A handrail leaves a machine's white plastic column at a slant. This part is the smooth shoulder between column and rail. Datum: the column's seam plane, on its middle line at the base; values are right, up, forward.

- Rail: 32 mm, its axis through (182, 1461, 132) along (0.582, -0.364, 0.727).
- At that point a foam cone, 112 mm across, begins and runs outward.
- Column shell, at 1,420 and 1,560 up: half width 152 and 164, depth 130 and 110, superellipse exponent 2.8 and 2.6, sides drafted 4 degrees. A swelling centred 1,555 up on the middle line, 140 high, 250 wide and 11 proud, fades out beneath the part.
- A seam strip reaches 7 mm forward.
- The rail is held elsewhere; only hands and cleaning cloths touch this part.
- 150 a year.

The part carries nothing, but it must fit a slanted rail and a curved shell. At 150 a year a mould would not pay, so I print it in ASA, then smooth it and paint it white.

It is a hollow body turned about the rail's axis. The face toward the cone is flat and 114 mm across, 1 mm more than the cone all round. Behind it the body swells to about 122 mm and then tapers into the column. The shell's surface trims it, with 0.1 mm left for adhesive, and it ends about 20 mm ahead of the seam, clear of the strip.

The flat face goes on the print bed, and from there the walls lean by no more than about 30 degrees, so they need no support. They are 3 mm thick, measured across the axis. A 36 mm hole leaves 2 mm round the rail, so the rail never loads the bond.

The model, in CadQuery:

```python
"""Top collar right.

Its origin is on the rail's axis, in the flat face toward the cone; z runs outward along the rail, and x is level, to the right and back.
The rails and the column's place are given in the machine's axes: x right, y back, z up from the floor. The column leans back by 3 degrees, and the brief's "up" runs along it.
The column's shape is given in its own axes: x up along it, y to the left, z forward from the seam.
"""

import math
import cadquery as cq
from cadquery import Vector


def sin(a): return math.sin(math.radians(a))


def cos(a): return math.cos(math.radians(a))


def tan(a): return math.tan(math.radians(a))


FOOT_Z = 345
LEAN, SEAM_Y = 3, 870
UP, FRONT = Vector(0, sin(LEAN), cos(LEAN)), Vector(0, -cos(LEAN), sin(LEAN))
COLUMN = cq.Plane(Vector(0, SEAM_Y, FOOT_Z + 0.5), UP, FRONT)
SHELL_DRAFT = 4
COLUMN_ROWS = [(-40, 143, 78, 2.7), (300, 136, 116, 3), (600, 134, 142, 3.3), (850, 136, 160, 3.3), (1050, 138, 168, 3.2),
               (1280, 145, 150, 2.9), (1420, 152, 130, 2.8), (1560, 164, 110, 2.6), (1640, 181, 96, 2.4), (1732, 203, 76, 2.2)]
COLUMN_H, ROW_STEP, ROW_POINTS = COLUMN_ROWS[-1][0], 15, 29
SWELLINGS = [(500, 52, 85, 18), (725, 56, 105, 24), (1040, 66, 120, 30), (1335, 75, 175, 32), (1555, 70, 125, 11), (1660, 44, 135, 11)]
RAIL_D = 32
RAIL_SPLAY, RAIL_FALL = 38, 19
RAIL_WAY = Vector(sin(RAIL_SPLAY) * cos(RAIL_FALL), -cos(RAIL_SPLAY) * cos(RAIL_FALL), -sin(RAIL_FALL))
RAIL_ROOT = Vector(182, 815, 1811)  # the cone's wide end
COLLAR, COLLAR_WALL, GLUE_LINE = [(57, 0), (61, -28), (59, -65), (47, -115), (24, -165)], 3, 0.1
RAIL_HOLE = RAIL_D + 4


def column_row(x):
    """The column's sizes at a height, on smooth curves through its rows."""
    rows = COLUMN_ROWS
    k = min(max(sum(r[0] <= x for r in rows) - 1, 0), len(rows) - 2)
    a, b, c, d = rows[max(k - 1, 0)], rows[k], rows[k + 1], rows[min(k + 2, len(rows) - 1)]
    h = c[0] - b[0]
    t = (x - b[0]) / h
    return [(1 + 2 * t) * (1 - t) ** 2 * b[i] + t * t * (3 - 2 * t) * c[i]
            + h * t * (1 - t) * ((1 - t) * (c[i] - a[i]) / (c[0] - a[0]) - t * (d[i] - b[i]) / (d[0] - b[0])) for i in range(1, 4)]


def column_skin(x, turn):
    """A point of the front shell; turn runs from -90 at the right seam to 90 at the left."""
    half, deep, full = column_row(x)
    r = (abs(sin(turn)) ** full + abs(cos(turn)) ** full) ** (-1 / full)
    y, z = (half - tan(SHELL_DRAFT) * deep * r * cos(turn)) * r * sin(turn), deep * r * cos(turn)
    rise = sum(h * max(0, 1 - ((x - at) / a) ** 2 - (math.radians(turn) * half / b) ** 2) ** 2 for at, a, b, h in SWELLINGS)
    return Vector(x, y + rise * sin(turn) / 2, z + rise * cos(turn))


def column_normal(x, turn):
    along = column_skin(x + 0.1, turn) - column_skin(x - 0.1, turn)
    across = column_skin(x, turn + 0.1) - column_skin(x, turn - 0.1)
    return along.cross(across).normalized()


def column_body(wall=0):
    """The front half of the column, or the room inside it, running past the seam."""
    first = COLUMN_ROWS[0][0]
    count = round((COLUMN_H - first) / ROW_STEP)
    outlines = []
    for x in (first + (COLUMN_H - first) * k / count for k in range(count + 1)):
        points = []
        for turn in (-102 + 204 * k / (ROW_POINTS - 1) for k in range(ROW_POINTS)):
            n = column_normal(x + wall * column_normal(x, turn).x, turn)
            points.append(column_skin(x + wall * n.x, turn) - n * wall)
        outlines.append(cq.Wire.assembleEdges([
            cq.Edge.makeSpline(points, parameters=list(range(ROW_POINTS))),
            cq.Edge.makeLine(points[-1], points[0]),
        ]))
    return cq.Solid.makeLoft(outlines)


def collar():
    """The white shoulder from which a cone grows; it would be undercut on the shell's tool, so it is bonded on"""
    inner = [(r - COLLAR_WALL, min(z, -COLLAR_WALL)) for r, z in COLLAR]
    rail = cq.Plane(RAIL_ROOT, Vector(0, 0, 1).cross(RAIL_WAY), RAIL_WAY)
    here = cq.Location(rail).inverse * cq.Location(COLUMN)
    return (
        cq.Workplane("XZ")
        .moveTo(RAIL_HOLE / 2, 0)
        .lineTo(*COLLAR[0])
        .spline(COLLAR[1:], includeCurrent=True)
        .lineTo(*inner[-1])
        .spline(inner[-2::-1], includeCurrent=True)
        .lineTo(RAIL_HOLE / 2, -COLLAR_WALL)
        .close()
        .revolve(360, (0, 0, 0), (0, 1, 0))
        .cut(cq.Workplane(obj=column_body(-GLUE_LINE).moved(here)))
    )


result = collar()
```
